A steel tape, arched like a tape measure's, is pushed out of a satellite as a boom. It leaves its coil flat, and must be arched and held firmly where it comes out. Eight such exits are needed a year, four of each hand.

Across the tape, v counts from the wall's middle plane; z counts from the tape's middle.

- Tape: 19 mm wide (allow 0.2 mm for its thickness with paint), arched to a radius of 18 mm. The crown of its inner face is at v 15, and the hollow faces the wall.
- Wall face at v 4.5, low fence at v 15.4, floor at z -11.25, plate above at z 10.75.
- A 2.2 mm countersunk hole in the floor, at v 8.5, opens from below.
- The boom's tip, 453 mm beyond the exit, is pulled sideways with up to 0.2 N.
- It runs out 450 mm, dry, in vacuum.

The tip's pull is 0.2 x 453 = 91 N mm at the exit. Over a guide 10 mm long that makes a couple of about 9 N, so the tape must be held in its own arch and not just between two posts.

A horn with a radius of 17.75 mm fills the tape's hollow, and a lip reaches 2 mm over each edge from outside. The slot between them is 0.7 mm wide. Between the lips the front is open, so powder comes out easily. The horn's ends are chamfered 0.5 mm to lead the tape in.

Such a slot is awkward to mill, and eight pieces don't pay for a mould. Sintered PA12 needs no support in it and slides dry on steel. The block leaves 0.2 mm to wall and fence. Under the plate it leaves 0.4 mm, for sintering can miss the height of 21.6 mm by 0.3 mm: with a gap of only 0.1 mm, a block that comes out so much too high would hold the plate up by 0.2 mm. Over the tape's upper edge 1.0 mm of plastic remains. Half of the couple's 9 N, 2.8 mm off, bends 5 mm of its length with 14 N/mm2, and PA12 bears about 45. One thread-forming screw holds it in a 1.7 mm hole, 7 mm deep. Both ends are alike, so one shape serves both hands.

The model, in CadQuery:

```python
"""Boom guide. It stands between wall and fence: a horn fills the tape's hollow, and a lip reaches over each edge. y is v, and z = 0 the tape's middle."""

import math
import cadquery as cq

PCB_T = 1.6
TRAY_H = 156
TRAY_T = 25.4
WALL_T = 9
LOWER_H = TRAY_H + TRAY_T
HOUSING_H, HOUSING_T, HOUSING_FLOOR = LOWER_H + PCB_T, 24, 2
FLOOR_H, UPPER_H = HOUSING_H + HOUSING_FLOOR, HOUSING_H + HOUSING_T
FENCE_IN = 15.4
TAPE_W = 19
TAPE_R = 18
TAPE_CHORD = 2 * TAPE_R * math.sin(TAPE_W / 2 / TAPE_R)
TAPE_T = 0.2
GUIDE_AT, GUIDE_L, GUIDE_PLAY, GUIDE_LIP, GUIDE_GAP, GUIDE_PILOT = (42.5, 8.5), 10, 0.25, 2, 0.2, (1.7, 7)
WOUND_R = 15
LOW_CHEEK_T = 1.3
CHEEK_GAP = TAPE_W + 0.5
BUSH_L = 2.2
SPOOL_H = HOUSING_H + BUSH_L
TAPE_H = SPOOL_H + LOW_CHEEK_T + CHEEK_GAP / 2

foot = FLOOR_H - TAPE_H

block = (
    cq.Workplane("YZ")
    .moveTo(WALL_T / 2 + GUIDE_GAP, foot)
    .rect(FENCE_IN - WALL_T / 2 - 2 * GUIDE_GAP, UPPER_H - FLOOR_H - 2 * GUIDE_GAP, centered=False)    # sintering can add 0.3 to the height
    .extrude(GUIDE_L / 2, both=True)
)

tape_plane = cq.Workplane("YZ", origin=(0, WOUND_R - TAPE_R, 0))
slot = (
    tape_plane.circle(TAPE_R + TAPE_T + GUIDE_PLAY)
    .extrude(GUIDE_L / 2, both=True)
    .intersect(tape_plane.rect(4 * TAPE_R, TAPE_CHORD + 2 * GUIDE_PLAY).extrude(GUIDE_L / 2, both=True))
    .union(
        tape_plane.rect(2 * TAPE_R, TAPE_CHORD - 2 * GUIDE_LIP, centered=(False, True))
        .extrude(GUIDE_L / 2, both=True)
    )
)

# the horn, with a lead-in at each end
horn = (
    cq.Workplane("YZ", origin=(-GUIDE_L / 2, WOUND_R - TAPE_R, 0))
    .circle(TAPE_R - GUIDE_PLAY)
    .extrude(GUIDE_L)
    .edges("%CIRCLE")
    .chamfer(0.5)
)

pilot = (
    cq.Workplane("XY", origin=(0, GUIDE_AT[1], foot))
    .circle(GUIDE_PILOT[0] / 2)
    .extrude(GUIDE_PILOT[1])
)

result = block.cut(slot).union(horn).intersect(block).cut(pilot)
```
